- Turns on a tap's fixed journal, carries the spout and passes water into it at any angle.
- Datum: the sleeve's lower end, on the journal's axis.
- Journal: 37.7 mm, with 34 x 2.5 O-rings centred at 5.75 and 22.75 and a water chamber from 11.25 to 19.75.
- Space between the fixed faces: 29.9 mm. A plastic bearing ring at each end, 43 mm outside, sits 2.5 mm deep and stands 0.5 mm proud. End play 0.4 mm.
- The housing above is 46 mm across; the outsides should line up.
- Spout tube: 28 x 12 mm flat oval, brazed on at height 15, rising at 39 degrees. It brings 10 N m when leaned on.
- Water to 70 °C, at up to 7 bar: with a 10 bar supply, the aerator downstream keeps 70% of it in the spout. Visible.
- Quantity: 50,000 a year.

The space less two proud rings and the end play leaves 28.5 mm of length. Brass CW617N brazes and plates well, and a sleeve is quickest turned from tube. Brazing distorts it, so the seal lands and ring seats are finished afterwards in one set-up, which keeps them in line.

The lands are 38.2 mm: 0.5 mm clear of the journal, with the O-rings squeezed 16%. Lead-ins at 30 degrees let them slide in uncut.

Between the lands the bore opens to a 41.6 mm recess, 8 mm long. The 8 mm port into the spout starts there, so its edge stands back from any O-ring that passes. The wall is 2.2 mm at the recess and 1.5 mm at the seats, under the 46 mm outside.

The model, in FreeCAD:

```python
"""Swivel sleeve."""

from math import radians, tan
import FreeCAD as App
import Part
from FreeCAD import Vector

EDGE = 0.3  # broken edges
BODY_D, SLEEVE_H = 46, 28.5
SLEEVE_BORE, MOUTH_D, SEAT_D, SEAT_L = 38.2, 39.4, 43, 2.5  # lands and seats are sized after brazing
RECESS_D, RECESS_L, SLEEVE_PORT = 41.6, 8, 8
LEAD_IN = 30  # slope of the bore's lead-ins, from the axis


def sleeve_bore():
    """The sleeve's bore as (radius, z), from end to end: glide seat, lead-in, seal land and recess, then the same mirrored."""
    run = 1 / tan(radians(LEAD_IN))
    seat, mouth, land, recess, z = SEAT_D / 2, MOUTH_D / 2, SLEEVE_BORE / 2, RECESS_D / 2, (SLEEVE_H - RECESS_L) / 2
    half = [(seat, 0), (seat, SEAT_L), (mouth, SEAT_L), (land, SEAT_L + (mouth - land) * run), (land, z - (recess - land) * run), (recess, z)]
    return half + [(r, SLEEVE_H - z) for r, z in reversed(half)]


outside = [
    (BODY_D / 2 - EDGE, 0),
    (BODY_D / 2, EDGE),
    (BODY_D / 2, SLEEVE_H - EDGE),
    (BODY_D / 2 - EDGE, SLEEVE_H),
]
points = [Vector(r, 0, z) for r, z in [*outside, *reversed(sleeve_bore())]]
profile = Part.Face(Part.makePolygon(points + points[:1]))
sleeve = profile.revolve(Vector(0, 0, 0), Vector(0, 0, 1), 360)

# port into the spout
port_start = Vector(0, 0, SLEEVE_H / 2)
port = Part.makeCylinder(SLEEVE_PORT / 2, BODY_D, port_start, Vector(-1, 0, 0))
port = port.rotated(port_start, Vector(1, 0, 0), 90)  # seam to the side, clear of the recess's edges

result = sleeve.cut(port)
Part.show(result)
```
